Two track wheels share a fixed axle, and their bearings' inner rings must be held 62 mm apart. Starting from the inner bearing's outer face, the axle is 25 mm in diameter for 61 mm, then 20 mm.

The inner bearing is a 6005, with an inner ring about 32 mm across. The outer one is a 6204, with an inner ring about 28.6 mm across. A nut beyond it clamps the stack with about 15 kN. The wheels' naves turn round your part with a bore of 41 mm, and grit can get in. Annual need is 160.

The awkward end is the outer one. The part must pass over a 25 mm axle yet press on a ring only 28.6 mm across. A 26 mm bore leaves a contact band 1.3 mm wide, about 111 mm². At 15 kN that is 135 MPa, which S235 carries; a looser bore would soon eat that band up.

Outside I use 30 mm, which gives a 2 mm wall and 85 MPa in the tube itself, and leaves 5.5 mm to the turning naves. It is precision steel tube, faced to 62 mm. Both faces must be square, or the clamped rings would tilt. Only the outer edges are chamfered, by 0.3 mm, so the narrow band at the bore stays whole.

The part in CadQuery (millimetres):

```python
"""Wheel spacer."""

import cadquery as cq

B6204 = (20, 47, 14)
PAIR_L = 90
REAR_SHOULDER = PAIR_L / 2 - B6204[2]

d = 30
bore = 26
length = 2 * REAR_SHOULDER

tube = (
    cq.Workplane("XY")
    .circle(d / 2)
    .extrude(length)
    .faces("<Z or >Z")
    .edges()
    .chamfer(0.3)
    .faces(">Z")
    .workplane()
    .hole(bore)
)

result = tube
```
